On site, an installer joins a 9.52 mm copper pipe to an air conditioner by pressing its flared end onto a brass cone; this part does the pressing. The union has a 5/8-18 UNF outside thread, then a plain nose 13.6 mm in diameter and 4 mm long, then a 45 degree cone. The pipe's flare is up to 13.2 mm across.

Tightening torque is 42 N·m, by spanner. The joint holds R410A at 41.5 bar, metal to metal, and the pipe behind it may tremble with the compressor. One goes with each unit, 20,000 a year.

Tightening to 42 N·m pulls with roughly 42 / (0.2 × 0.0159) = 13 kN, so the nut needs solid walls and a smooth seat. I choose brass CW617N, forged to shape and then bored and tapped.

From the mouth there are 9 mm of 5/8-18 thread. Behind it a 14.5 mm bore clears both the union's nose and the pipe's flare, and lets the tap run out. The 45 degree seat follows, parallel to the union's cone, so that the copper is squeezed evenly between them.

The hexagon is 26 mm across flats, which leaves 5 mm of brass over the thread. Its section there is about 585 − 198 = 387 mm², so the pull makes 34 MPa.

Overall the nut is 35 mm long. The last 20 mm is a 9.7 mm hole, 0.09 mm clear of the pipe all round, that steadies it so that trembling does not bend it right at the flare. Both ends are chamfered.

The model, in CadQuery:

```python
"""Gas flare nut."""

from math import sqrt
import cadquery as cq

GAS = dict(hexagon=26, steps=(6, 19, 28, 39, 48, 60, 64), thread=15.88, nose=13.6, tap_drill=14.5, hole=9.7, nut=35)
NUT_THREAD = 9


def nut_bore(line):
    """The inside as (radius, z) from the mouth: thread, run-out, 45 degree seat, pipe hole."""
    crest, core, hole, root = (line[k] / 2 for k in ("thread", "tap_drill", "hole", "nose"))
    cone = NUT_THREAD + line["steps"][6] - line["steps"][5] - core + root
    return [(crest, 0), (crest, NUT_THREAD), (core, NUT_THREAD), (core, cone), (hole, cone + core - hole), (hole, line["nut"])]


def nut_outline(line):
    """Two 45 degree cones, meeting outside the hexagon, that chamfer its corners."""
    flats, middle = line["hexagon"] / 2 - 0.5, line["nut"] / 2
    return [(flats, 0), (flats + middle, middle), (flats, line["nut"])]


line = GAS

turned = (
    cq.Workplane("XZ")
    .polyline(nut_outline(line) + nut_bore(line)[::-1])
    .close()
    .revolve(360, (0, 0, 0), (0, 1, 0))
)
hexagon = cq.Workplane("XY").polygon(6, 2 * line["hexagon"] / sqrt(3)).extrude(line["nut"])

result = hexagon.intersect(turned)
```
